A robot's cabinet walls, 1.5 mm painted steel sheet, stand on a thick steel base and need a foothold that can be unscrewed from inside. Each foothold sits in the corner between a wall's inner face and the base's top. There the base has two M6 threads 120 mm apart, 11.5 mm in from that inner face. The button heads are 10.5 mm across. Somebody leaning on the cabinet may load one foothold with 300 N. The walls are bent parts, so their position can be out by up to 1 mm against the threads. The cabinet uses seven, which makes 1,400 a year.

At 1,400 a year a laser-cut blank with one bend is enough. I take 1.5 mm DC01, the same thickness as the wall, because equal sheets spot-weld well and the two are then painted together.

Both legs are 25 mm wide. The upright leg gives the weld spots room. On the foot, the holes sit 11.5 mm from the back of the bend. The bend's inner radius ends 3 mm from the back, so a 10.5 mm head keeps 3.2 mm clear of it, and still 2.2 mm if the wall is 1 mm out.

The holes are 8 mm for M6, which gives that 1 mm of play on every side. A length of 160 mm leaves 16 mm beyond each hole. The two screws share the 300 N at 150 N each, which their clamping carries easily.

CAD program (build123d, mm):

```python
"""Shell cleat."""

from build123d import *

UP = (0, 0, 1)
FORE = (1, 0, 0)
FAR = (0, 1, 0)
UNDER = (Align.CENTER, Align.CENTER, Align.MAX)
CUT = Mode.SUBTRACT
SHEET = 1.5


def grid(xs, ys):
    return [(x, y) for x in xs for y in ys]


def pair(value, middle=0):
    return middle - value, middle + value


LIP = 25
LIP_HOLE = 13  # from the wall's outer face
CLEAT_L = 160
CLEAT_PITCH = 120


def at(x, y, z, way=UP, across=None):
    """A place whose z points along way."""
    return Location(Plane((x, y, z), x_dir=across or (FAR if way[0] else FORE), z_dir=way))


def face(points, level=0, way=UP):
    """Places on the face at that level which looks along way; points give the other two coordinates in order."""
    axis = [abs(v) for v in way].index(1)
    return [at(*p[:axis], level, *p[axis:], way) for p in points]


def drilled(places, d, depth):
    with Locations(*places):
        Cylinder(d / 2, depth, align=UNDER, mode=CUT)


def inset(points, by, closed=False):
    """The line that runs that far to the left of points."""
    spots = [Vector(*p) for p in points]
    lefts = [Vector(0, 0, 1).cross(b - a).normalized() for a, b in zip(spots, spots[1:] + spots[:closed])]
    sides = zip(lefts[-1:] + lefts, lefts) if closed else zip(lefts[:1] + lefts, lefts + lefts[-1:])
    return [tuple(p + (a + b) * (by / (1 + a.dot(b))))[:2] for p, (a, b) in zip(spots, sides)]


def folded(points, plane, length, t=SHEET, r=None):
    """Bent sheet whose outside follows points, turning left."""
    r, inner = r or t, inset(points, t)
    with BuildSketch(plane) as section:
        with BuildLine():
            FilletPolyline(*points, radius=r + t)
            FilletPolyline(*inner, radius=r)
            Line(points[0], inner[0])
            Line(points[-1], inner[-1])
        make_face()
    extrude(section.sketch, amount=length, dir=plane.z_dir)


with BuildPart() as part:
    folded([(0, LIP), (0, 0), (LIP, 0)], Plane.YZ.offset(-CLEAT_L / 2), CLEAT_L)
    drilled(face(grid(pair(CLEAT_PITCH / 2), [LIP_HOLE - SHEET]), SHEET), 8, SHEET)

result = part.part
```
